In a top-loading CD player the laser unit moves under the disc, in reach of fingers and dust. A cover must hide everything but the lens and the turntable.

Datum: the disc's axis and the top face of the drive's steel deck; y forward, z up (mm).

- Deck: 1.2 thick, slots at x 24.5 to 27.2 on both sides, 6.4 long, centred on y -54 and y 0.
- Laser unit: 30 wide, 12 long, 9 high. Its lens block, 12 wide and 10 long with corners of radius 2, stands higher and travels with its centre from y -23 to y -58.
- Turntable: 30 across, underside at z 15.3, already fitted when the cover goes on from above.
- Surrounding floor: top face at z 12.8, opening x ±28.5, y -68 to 18.5. The deck floats on rubber, so the cover must not touch the floor's edge.
- No tools or screws; removable for cleaning the lens.
- 100,000 a year.

A light box that snaps on and off suits moulded ABS with 1.5 mm walls.

The cover is 54 mm wide and runs from y -67 to y 17. That leaves 1 to 1.5 mm to the floor's edge for the deck to float. Its top is flush with the floor at z 12.8, and the 11.3 mm of room inside clears the 9 mm laser unit.

The round hole is 31 mm across, because the cover has to pass over the 30 mm turntable. A slot 14 mm wide runs back from it to y -64, which leaves 1 mm round the lens block at the end of its travel.

Four claws drop through the deck's slots and catch 0.5 mm under their edges. Slits on each side free them almost to the top, so each has about 11 mm to bend. The strain is 1.5 × 1.5 × 0.5 / 11² = 0.9%. The sides have draft, and the cavity reaches down to the barbs, so the mould needs no slides.

The floor keeps fingers from the claws, and no pull would free barbs with square upper faces: the cover would snap on but not off. So those faces slope at 45°, falling 0.7 mm from the claw to the barb's edge. A pull of about 8 N a claw, by a fingertip hooked under the edge of the lens slot, frees the cover, and the mould still needs no slides.

CAD program (FreeCAD, mm):

```python
"""Pick-up cover, drawn at its place in the player: the disc's axis is at y = 122 and the deck's top face at z = 271.2."""

import math

import FreeCAD as App
import Part
from FreeCAD import Vector

HALF = 100
DRAFT = 0.6
SNAP_PLAY = 0.15
WELL_Z = 284
DISC_Y = 122
DECK_Z = 270
DECK_T = 1.2
LENS_OUT = 58
COVER_HALF, COVER_REAR, COVER_FRONT, COVER_WALL, COVER_CLAWS = 27, 53, 139, 1.5, (68, 122)
CLAMP_D = 30
BARB = 0.7

base = DECK_Z + DECK_T
Z_AXIS = Vector(0, 0, 1)


def drafted_bar(length, width, height):
    """Bar along x, centred on the origin, with its two long sides drafted."""
    x, bottom = -length / 2, width / 2
    top = bottom - height * math.tan(math.radians(DRAFT))
    profile = Part.makePolygon([
        Vector(x, -bottom, 0),
        Vector(x, bottom, 0),
        Vector(x, top, height),
        Vector(x, -top, height),
        Vector(x, -bottom, 0),
    ])
    return Part.Face(profile).extrude(Vector(length, 0, 0))


def cover_body(inset):
    rear, front = COVER_REAR + 2 + inset, COVER_FRONT - inset
    width, depth = 2 * (COVER_HALF - inset), front - rear
    height = WELL_Z - inset - base
    radius = 4 - inset
    top_radius = radius - height * math.tan(math.radians(DRAFT))
    cx, cy = width / 2 - radius, depth / 2 - radius

    across = drafted_bar(2 * cx, depth, height)
    along = drafted_bar(2 * cy, width, height).rotated(Vector(), Z_AXIS, 90)
    corners = []
    for sx, sy, angle in ((1, 1, 0), (-1, 1, 90), (-1, -1, 180), (1, -1, 270)):
        corner = Part.makeCone(radius, top_radius, height, Vector(), Z_AXIS, 90)
        corners.append(corner.rotated(Vector(), Z_AXIS, angle).translated(Vector(sx * cx, sy * cy, 0)))
    body = across.multiFuse([along] + corners).removeSplitter()
    return body.translated(Vector(0, (rear + front) / 2, base))


catch = DECK_Z - SNAP_PLAY
result = cover_body(0).cut(cover_body(COVER_WALL))

lid_z = WELL_Z - COVER_WALL
clamp_hole = Part.makeCylinder((CLAMP_D + 1) / 2, COVER_WALL, Vector(0, DISC_Y, lid_z))
lens_slot = Part.makeBox(14, LENS_OUT + 6, COVER_WALL, Vector(-7, DISC_Y - (LENS_OUT + 6), lid_z))
upright = [
    e for e in lens_slot.Edges
    if abs(e.Vertexes[0].Z - e.Vertexes[1].Z) > COVER_WALL / 2
]
lens_slot = lens_slot.makeFillet(3, upright)
result = result.cut(clamp_hole).cut(lens_slot)

for y in COVER_CLAWS:
    for dy in (-3.8, 3.8):
        slit = drafted_bar(2 * HALF, 1.6, WELL_Z - 3 - base)
        result = result.cut(slit.translated(Vector(0, y + dy, base)))
    for s in (-1, 1):
        x, inner = s * COVER_HALF, s * (COVER_HALF - COVER_WALL)
        profile = Part.makePolygon([
            Vector(inner, y - 3, base),
            Vector(inner + s * 0.1, y - 3, catch - 1.7),
            Vector(x - s * 0.2, y - 3, catch - 1.7),
            # sloped at 45 degrees, so that a pull frees the claw; SNAP_PLAY is left at the slot's edge, 0.2 outside x
            Vector(x + s * BARB, y - 3, catch + 0.2 - BARB),
            Vector(x, y - 3, catch + 0.2),
            Vector(x, y - 3, base),
            Vector(inner, y - 3, base),
        ])
        claw = Part.Face(profile).extrude(Vector(0, 6, 0))
        result = result.fuse(claw)

result = result.removeSplitter()
Part.show(result)
```
